- On a tilting sensor head, one incoming lead is split to two scanner plugs. This box protects the joint and travels with the head.
- Datum: the tilt axis on the outer face of the head's side arm; x fore and aft, y up.
- Arm: M4 threads at (±17, −17) and (0, 21.5) mm. A 32 mm bearing bore at the centre must be covered.
- Terminal block, 22 × 12 × 14 mm high, stuck down at (5, 10).
- The incoming 6 mm lead enters opposite the arm through an M12 gland in a flat lid. The gland reaches 6 mm inward, above the terminals.
- Two 4 mm leads leave together toward −x through a rubber bush for a 12 mm hole.
- The head plate lies 61 mm above the axis.
- Dust and damp air; no load but the leads' pull.
- One a year.

For a single box I mill solid 6061, which needs no tooling and gives a flat base over the bearing bore.

It is 66 mm square and 38 mm deep, with a 4 mm floor. Inside, 34 mm of depth holds the 14 mm terminals and the gland's 6 mm, leaving 14 mm between them to bend the wires. The top edge is 33 mm above the axis, well under the head plate.

The walls are 7 mm thick because the lid's four M3 threads go straight into them. This saves corner posts and keeps the 52 mm square cavity open. Its corners have a 7 mm radius, so a stout cutter can reach the floor.

Three 4.5 mm holes in the floor meet the arm's threads, with the screw heads inside. An M16 × 1.5 thread through the −x wall, level with the terminals, takes a gland with a sealing insert for the two 4 mm scanner leads. I depart from the brief's bush here: around these leads its 10.4 mm bore leaves about 60 mm² open to dust and damp, and nothing keeps their pull off the terminals. The gland seals round each lead and grips it, and the 7 mm wall gives its thread more than four turns. I ask the harness designer to list this gland in place of the bush. The box is painted.

The part in CadQuery (millimetres):

```python
"""Junction box."""

import cadquery as cq

CLEAR = {2.5: 2.9, 3: 3.4, 4: 4.5, 5: 5.5, 6: 6.6, 8: 9}
PITCH = {2.5: 0.45, 3: 0.5, 4: 0.7, 5: 0.8, 6: 1, 8: 1.25, 16: 2}


def grid(us, vs):
    return [(u, v) for u in us for v in vs]


def both(u):
    return (-u, u)


BOX_W, BOX_L, BOX_ROOM, BOX_ROOM_R, BOX_FLOOR, BOX_BOLTS, BOX_HOLE, BOX_HOLE_D = 66, 38, 52, 7, 4, grid(both(17), [-17]) + [(0, 21.5)], 14, 16
LID_BOLTS, LID_TAP, GLAND = grid([0], both(29.5)) + grid(both(29.5), [-16]), 7, (5, 10)


def blind(plane, points, d, depth, core, deeper):
    """A thread or reamed seat, with its drilled hole and the drill's point below it."""
    bottom = depth + deeper
    seat = (
        cq.Workplane("XZ")
        .polyline([
            (0, 0),
            (d / 2, 0),
            (d / 2, -depth),
            (core / 2, -depth),
            (core / 2, -bottom),
            (0, -bottom - 0.3 * core),
        ])
        .close()
        .revolve(360, (0, 0), (0, 1))
        .val()
    )
    return plane.pushPoints(points).eachpoint(lambda loc: seat.moved(loc), True)


def tapped(plane, points, d, depth):
    return blind(plane, points, d, depth, d - PITCH[d], 3 * PITCH[d])


def pad(width, height, r, low, high):
    return (
        cq.Workplane("XY", origin=(0, 0, low))
        .box(width, height, high - low, centered=(True, True, False))
        .edges("|Z")
        .fillet(r)
    )


def make_junction_box():
    bolts = cq.Workplane("XY").pushPoints(BOX_BOLTS).circle(CLEAR[4] / 2).extrude(BOX_FLOOR)
    lid_bolts = tapped(cq.Workplane("XY", origin=(0, 0, BOX_L)), LID_BOLTS, 3, LID_TAP)
    # M16 x 1.5, for the gland of both scanner leads
    gland = (
        cq.Workplane("YZ", origin=(-BOX_W / 2, 0, 0))
        .center(GLAND[1], BOX_HOLE)
        .circle(BOX_HOLE_D / 2)
        .extrude((BOX_W - BOX_ROOM) / 2)
    )
    return (
        pad(BOX_W, BOX_W, 3, 0, BOX_L)
        .cut(pad(BOX_ROOM, BOX_ROOM, BOX_ROOM_R, BOX_FLOOR, BOX_L))
        .cut(bolts)
        .cut(lid_bolts)
        .cut(gland)
    )


result = make_junction_box()
```
